This gear sits in the middle of a toy cart's drive and passes motion from a worm to the axle's gear. Take the cart's centreline and this gear's own axis as datums.

An acetal worm, single start, module 0.5, 5 mm pitch diameter, stands upright 7.5 mm from the axis. The axle's gear, 26 teeth, module 0.5, 20 degrees, 2 mm wide, lies on the centreline with its axis 11.5 mm away. Our gear turns with a ground 2 mm pin that runs in plywood walls, inner faces at ±9 mm. It should have 0.4 mm of play to each wall, wherever the pin ends up.

Above, a plate with a 5.2 mm wide slot on the centreline begins 4 mm over the axis. A screw head between 4.1 and 8.1 mm off the centreline comes down to 2.4 mm over the axis.

Torque is 3.2 N mm, or 17 N mm stalled. It runs dry. 20,000 a year.

Both centre distances ask for a 10 mm pitch diameter, so the gear has 20 teeth of module 0.5. The teeth are 4 mm wide: with 0.4 mm of play they still clear the 5.2 mm slot by 0.2 mm.

End play must not depend on the pin, so the gear carries its own hubs, reaching 8.6 mm each way from the centreline. They are 4.5 mm across, which passes under the screw head with about 0.15 mm to spare.

Torque enters and leaves through the teeth, and the pin only carries the gear. A grip of 2 mm at the centre, at 1.94 mm bore, is therefore enough. The rest of the bore is 2.1 mm beside the grip and widens by half a degree to 2.23 mm at the hub ends, so the pin slides in easily and is led straight.

PA6 suits the acetal worm when dry, and moulding gives teeth and hubs in one piece. A 1.4 mm web between rim and hub keeps the walls of similar thickness, and the hubs taper by half a degree for release.

The part in FreeCAD (millimetres):

```python
"""Idler gear. Its two hubs set the end play between the side plates, wherever the shaft stands in it."""

import math
import FreeCAD as App
import Part
from FreeCAD import Vector

PLY = 3
CART_WIDTH = 24
LEAD_IN = 0.3
SIDE_PLAY = 0.4  # between each hub and its side plate
SHAFT_BORE = 1.94
PILOT_BORE = 2.1
BACKLASH = 0.1
HUB = 4.5
HUB_END = CART_WIDTH / 2 - PLY - SIDE_PLAY  # of the gears between the side plates
GEAR_MODULE, GEAR_ANGLE = 0.5, 20
IDLER_TEETH, IDLER_WIDTH, IDLER_GRIP = 20, 4, 2
IDLER_WEB, IDLER_RIM = 1.4, 7
RIB_DRAFT = 0.5


def involute_outline(module, teeth, angle, dedendum):
    """One tooth stands on +x; the flanks are radial below the base circle."""
    pitch, a = module * teeth / 2, math.radians(angle)
    base, tip, root = pitch * math.cos(a), pitch + module, pitch - dedendum
    fillet = 0.3 * module
    fillet_turn = math.asin(fillet / (root + fillet))

    def at(r, side, middle):
        roll = math.acos(min(base / r, 1))
        turn = middle + side * ((math.pi * module / 2 - BACKLASH) / (2 * pitch) + math.tan(a) - a - math.tan(roll) + roll)
        return Vector(r * math.cos(turn), r * math.sin(turn), 0)

    radii = [base + (tip - base) * (k / 5) ** 1.5 for k in range(6)]
    curves = []
    for k in range(teeth):
        middle, following = 2 * math.pi * k / teeth, 2 * math.pi * (k + 1) / teeth
        for side in (-1, 1):
            # root fillet, tangent to the radial flank and to the root circle
            centre = at(root + fillet, side, middle + side * fillet_turn)
            upper = at((root + fillet) * math.cos(fillet_turn), side, middle)
            lower = at(root, side, middle + side * fillet_turn)
            halfway = centre + (upper + lower - centre * 2).normalize() * fillet

            run = -side  # up the first flank, down the second
            corner = Part.Arc(*[lower, halfway, upper][::run])
            radial = Part.LineSegment(*[upper, at(base, side, middle)][::run])
            involute = Part.BSplineCurve()
            involute.interpolate([at(r, side, middle) for r in radii][::run])
            curves += [corner, radial, involute][::run]
            if side == -1:
                curves.append(Part.Arc(at(tip, -1, middle), at(tip, 0, middle), at(tip, 1, middle)))
        curves.append(Part.Arc(
            at(root, 1, middle + fillet_turn),
            at(root, 0, (middle + following) / 2),
            at(root, -1, following - fillet_turn),
        ))
    return Part.Face(Part.Wire([curve.toShape() for curve in curves]))


def press_bore(bore, mouth, start, stop, end):
    """The shaft goes in at the mouth, by a lead-in and a pilot, and is gripped from start to stop. There the bore runs on clear to its end."""
    grip, pilot, slope = bore / 2, PILOT_BORE / 2, math.tan(math.radians(RIB_DRAFT))
    wide = pilot + (start - mouth) * slope
    way_in = [(wide + LEAD_IN, mouth), (wide, mouth + LEAD_IN), (pilot, start - LEAD_IN)]
    way_out = [(pilot, stop), (pilot + (end - stop) * slope, end), (0, end)]
    points = [(0, mouth), *way_in, (grip, start), (grip, stop), *way_out, (0, mouth)]
    profile = Part.Face(Part.makePolygon([Vector(x, 0, z) for x, z in points]))
    return profile.revolve(Vector(0, 0, 0), Vector(0, 0, 1), 360)


outline = involute_outline(GEAR_MODULE, IDLER_TEETH, GEAR_ANGLE, 1.25 * GEAR_MODULE)
upper_half = outline.extrude(Vector(0, 0, IDLER_WIDTH / 2))
lower_half = outline.extrude(Vector(0, 0, -IDLER_WIDTH / 2))
gear = upper_half.fuse(lower_half).removeSplitter()

hub_length = HUB_END - IDLER_WEB / 2
hub_tip = HUB / 2 - hub_length * math.tan(math.radians(RIB_DRAFT))
for outward in (Vector(0, 0, 1), Vector(0, 0, -1)):
    web = outward * (IDLER_WEB / 2)
    gear = gear.cut(Part.makeCylinder(IDLER_RIM / 2, IDLER_WIDTH / 2, web, outward))
    gear = gear.fuse(Part.makeCone(HUB / 2, hub_tip, hub_length, web, outward))
gear = gear.cut(press_bore(SHAFT_BORE, -HUB_END, -IDLER_GRIP / 2, IDLER_GRIP / 2, HUB_END))

result = gear
Part.show(result)
```
